Two brackets, 400 a year in all, carry cable clamps over the open middle of a turntable. Each stands on a flat pad with two M8 threads, 126 mm in front of the table's axis and 27.5 mm either side of it. A collar of 104 mm radius round the axis rises 6 mm above the pad, and a motor fills everything beyond 79 mm to the left. The clamp bolts to the front face of an upright, whose back lies in the plane of the axis, by four M6 screws in a pattern 132 mm wide and 22 mm high, centred 109 mm above the pad and 6 mm right of the axis. The second bracket is the same piece, turned half round about the pattern's upright centreline, and shares the four screws back to back. Cables up to 64 mm in front of that face must pass straight down, and may pull with 100 N.

The bracket has to stand outside the collar and still hold its clamp over the bore, so it is a step: foot, leg, shelf, upright. One strip of 4 mm S235 makes it with three folds, and no welds.

The leg rises 1 mm clear of the collar. The shelf lies 74 mm up and has a 90 mm wide window, through which the cables drop. The upright goes on to 131 mm for the clamp's screws. At 150 mm overall the bracket takes the clamp's pattern and stays 10 mm from the motor.

The clamp is 6 mm off the middle of the foot screws, and turning the piece round reverses that offset. So the two feet have four holes in all, at 21.5 and 33.5 mm either side, of which two are used in either position.

A pull of 100 N at clamp height bends the two feet with 10.9 N m. Across their holes 25 mm of width remain in each: 10,900 / (2 × 25 × 4² / 6) = 82 MPa, so 4 mm is ample.

CAD program (CadQuery, mm):

```python
"""Cable holder, from the pad and the back of its upright; x = 0 is the middle of the clamp's pattern, 6 mm right of the table's axis."""

import cadquery as cq

CLEARANCE = {3: 3.4, 4: 4.5, 5: 5.5, 6: 6.6, 8: 9, 12: 13.5, 14: 15.5, 16: 17.5}
HOLDER_SCREW_X, HOLDER_SCREW_Y = 27.5, 126
HOLDER_T, HOLDER_BEND, HOLDER_X = 4, 4, 6
HOLDER_TOE, HOLDER_LEG_Y, HOLDER_SHELF, HOLDER_TOP = 136, 109, 74, 131
HOLDER_HALF, LEG_X, WING_Y, WINDOW_HALF, WINDOW_Y, WINDOW_TOP = 75, (11, 54), 80, 45, 88, 88
CLAMP_Z = 109
CLAMP_SCREW_X = 66
CLAMP_SCREW_Z = 11
CLAMP_HOLES = [(x, CLAMP_Z + z) for x in (-CLAMP_SCREW_X, CLAMP_SCREW_X) for z in (-CLAMP_SCREW_Z, CLAMP_SCREW_Z)]
FOOT_HOLES_X = [side * (HOLDER_SCREW_X + shift) for side in (-1, 1) for shift in (-HOLDER_X, HOLDER_X)]


def holder_plan():
    """The holder as seen from above: two legs, and the shelf round the cable way."""
    right = [(LEG_X[0], -WINDOW_Y), (LEG_X[0], -HOLDER_TOE), (LEG_X[1], -HOLDER_TOE), (LEG_X[1], -WING_Y), (HOLDER_HALF, -WING_Y), (HOLDER_HALF, 1), (WINDOW_HALF, 1), (WINDOW_HALF, -WING_Y + 14), (LEG_X[0] + 12, -WINDOW_Y)]
    return [(x, y, radius) for (x, y), radius in zip(right, (3, 3, 3, 10, 3, 0, 0, 12, 8))]


t, r = HOLDER_T, HOLDER_BEND
inner = [(-HOLDER_LEG_Y, t), (t - HOLDER_LEG_Y, HOLDER_SHELF - t), (-t, HOLDER_SHELF)]
outer = [(t - HOLDER_LEG_Y, 0), (-HOLDER_LEG_Y, HOLDER_SHELF), (0, HOLDER_SHELF - t)]
holder = (
    cq.Workplane("YZ")
    .polyline([(-HOLDER_TOE, 0), outer[0], inner[1], outer[2], (0, HOLDER_TOP), (-t, HOLDER_TOP), inner[2], outer[1], inner[0], (-HOLDER_TOE, t)])
    .close()
    .extrude(HOLDER_HALF, both=True)
)
for corners, radius in ((inner, r), (outer, r + t)):
    holder = (
        holder.edges("|X")
        .filter(lambda e: (round(e.Center().y), round(e.Center().z)) in corners)
        .fillet(radius)
    )

arm = cq.Workplane("XY").polyline([(x, y) for x, y, _ in holder_plan()]).close().extrude(HOLDER_TOP)
for x, y, radius in holder_plan():
    if radius:
        arm = arm.edges(cq.selectors.NearestToPointSelector((x, y, HOLDER_TOP / 2))).fillet(radius)
arms = arm.union(arm.mirror("YZ"))
bridge = (
    cq.Workplane("XY")
    .box(2 * WINDOW_HALF, t + 2, HOLDER_TOP - WINDOW_TOP, centered=(True, False, False))
    .translate((0, -t - 1, WINDOW_TOP))
)
holder = holder.intersect(arms.union(bridge))
holder = holder.edges("|Y and >Z").fillet(5)

foot_holes = (
    cq.Workplane("XY")
    .pushPoints([(x, -HOLDER_SCREW_Y) for x in FOOT_HOLES_X])
    .circle(CLEARANCE[8] / 2)
    .extrude(t)
)
clamp_holes = cq.Workplane("XZ").pushPoints(CLAMP_HOLES).circle(CLEARANCE[6] / 2).extrude(t)

result = holder.cut(foot_holes).cut(clamp_holes)
```
